Body of a two-jaw air gripper for a robot; 1,000 a year. Datum: the robot's tool face, x outward, z along the jaws' travel.

- Behind: a mounting plate ends at x 33; M5 screws come through it at y ±50, z ±79.
- Front: two guide rails sit at x 80, y ±24, with M3 screws at z ±20, ±60 and ±100.
- Inside: two cylinders, 40 square and 70 long, lie end to end at x 53.5, y 19, joined by a valve. Their 12 mm rods point outward; each nose has M4 threads in a 30 mm square and seats at z ±97.
- Two 12 mm racks slide along z at x 53.5. The one at y -8 leaves at +z, the one at y -36 at -z. Their pinion turns on a 6 mm pin at y -22, parallel to x.
- The jaws' end plates close to z ±115.

Each cylinder pulls 415 N, and each jaw loads the rails with 58 N m. Keep it light, since it hangs at the end of the arm.

The rails need one flat, stiff face and the drive needs a hollow behind it. So the body is a tray, 210 x 110 x 47 mm, milled from 6061-T6 plate and open to the rear.

The floor under the rails is 6 mm, enough for M3 threads. The long walls are 10 mm, since M5 threads run into their edges. The end walls are 8 mm and carry the cylinders' pull. Inside corners have a 5.5 mm radius for a cutter that reaches the 41 mm depth.

The cylinders come joined by their valve and can't be threaded through round holes. Each end wall therefore has a 13 mm rod slot that is open to the rear, and the set drops in.

Each end wall also has one reamed 12 mm hole that guides a rack. The pinion's pin is pressed into the floor with 0.03 mm of interference. The body ends at z ±105, 10 mm short of the closed end plates, which leaves room for the cylinders' screw heads.

The part in FreeCAD (millimetres):

```python
"""Gripper body."""

from math import ceil, radians, tan

import FreeCAD as App
import Part
from FreeCAD import Vector

PIN_PRESS = 0.03
PITCH = {3: 0.5, 4: 0.7, 5: 0.8, 6: 1, 8: 1.25, 10: 1.5}
TAP_DRILL = {3: 2.5, 4: 3.3, 5: 4.2, 6: 5, 8: 6.8, 10: 8.5}
CLEARANCE = {3: 3.4, 4: 4.5, 5: 5.5, 6: 6.6, 8: 9, 10: 11}
DRILL_POINT = 140
X, Z = Vector(1, 0, 0), Vector(0, 0, 1)

ADAPTER_T = 30
LUG_X = 14
BACK_PLATE_T = 3
BODY_FRONT, BODY_HALF = 80, 105
BODY_HALF_W, BODY_WALL, BODY_END, BODY_FLOOR = 55, 10, 8, 6
BODY_REAR = ADAPTER_T + BACK_PLATE_T
ROD_X = (BODY_REAR + BODY_FRONT - BODY_FLOOR) / 2
GRIP_PINION_Y = -22
GRIP_TEETH = 18
AXLE_D = 6
RACK_D = 12
RACK_PITCH_LINE = 5
CYLINDER_Y = 19
ROD_D = 12
CYLINDER_HOLES = 30
RAIL_PITCH = 40
RAILS_Y = (-24, 24)
RACK_REACH = GRIP_TEETH / 2 + RACK_PITCH_LINE
RACKS_Y = (GRIP_PINION_Y + RACK_REACH, RACK_REACH - GRIP_PINION_Y)  # each in its own jaw's frame


def point_of(diameter):
    return diameter / 2 / tan(radians(DRILL_POINT / 2))


def thread_depth(d, length, grip):
    """grip: from the head to the first thread."""
    return ceil(length - grip + 1.5 * PITCH[d])


def under_thread(d):
    """How much deeper than its thread a blind hole is drilled."""
    return ceil(4 * PITCH[d]) / 2


def tapped_hole(d, depth, at, way):
    """A blind hole from at along way, threaded to depth."""
    core = TAP_DRILL[d] / 2
    floor = depth + under_thread(d)
    thread = Part.makeCylinder(d / 2, depth, at, way)
    drill = Part.makeCylinder(core, floor, at, way)
    point = Part.makeCone(core, 0, point_of(2 * core), at + way * floor, way)
    return thread.multiFuse([drill, point])


def rounded_block(half_w, half, depth, radius):
    """A block from the rear of the body, its edges along x rounded."""
    block = Part.makeBox(depth, 2 * half_w, 2 * half, Vector(BODY_REAR, -half_w, -half))
    return block.makeFillet(radius, [e for e in block.Edges if e.BoundBox.XLength > depth / 2])


def rod_slot():
    """Open to the rear, so that both cylinders drop in with their check valve."""
    r, rear, z = ROD_D / 2 + 0.5, BODY_REAR - 6, -BODY_HALF
    start = Vector(ROD_X, CYLINDER_Y + r, z)
    end = Vector(ROD_X, CYLINDER_Y - r, z)
    sides = Part.makePolygon([start, Vector(rear, CYLINDER_Y + r, z), Vector(rear, CYLINDER_Y - r, z), end])
    nose = Part.Arc(end, Vector(ROD_X + r, CYLINDER_Y, z), start).toShape()
    return Part.Face(Part.Wire(sides.Edges + [nose])).extrude(Z * (2 * BODY_HALF))


body = rounded_block(BODY_HALF_W, BODY_HALF, BODY_FRONT - BODY_REAR, 4)
body = body.cut(rounded_block(BODY_HALF_W - BODY_WALL, BODY_HALF - BODY_END, BODY_FRONT - BODY_REAR - BODY_FLOOR, 5.5))

# Racks
holes = [
    Part.makeCylinder(RACK_D / 2, BODY_END + 6, Vector(ROD_X, way * y, way * BODY_HALF), Z * -way)
    for way, y in zip((1, -1), RACKS_Y)
]

# Cylinder rods
holes.append(rod_slot())

# Pinion axle
holes.append(Part.makeCylinder((AXLE_D - PIN_PRESS) / 2, BODY_FLOOR, Vector(BODY_FRONT, GRIP_PINION_Y, 0), -X))

# Cylinder screws
for way in (1, -1):
    for i in (-1, 1):
        for j in (-1, 1):
            at = Vector(ROD_X + i * CYLINDER_HOLES / 2, CYLINDER_Y + j * CYLINDER_HOLES / 2, way * BODY_HALF)
            holes.append(Part.makeCylinder(CLEARANCE[4] / 2, BODY_END, at, Z * -way))

# Gripper screws
depth = thread_depth(5, 30, BODY_REAR - LUG_X)
for i in (-1, 1):
    for j in (-1, 1):
        at = Vector(BODY_REAR, i * (2 * BODY_HALF_W - BODY_WALL) / 2, j * 158 / 2)
        holes.append(tapped_hole(5, depth, at, X))

# Rail screws: through the floor, but blind in the end walls
for k in range(6):
    for y in RAILS_Y:
        at = Vector(BODY_FRONT, y, (k - 2.5) * RAIL_PITCH)
        if k in (0, 5):
            holes.append(tapped_hole(3, thread_depth(3, 10, 5), at, -X))
        else:
            holes.append(Part.makeCylinder(3 / 2, BODY_FLOOR, at, -X))

for hole in holes:
    body = body.cut(hole)

result = body.removeSplitter()
Part.show(result)
```
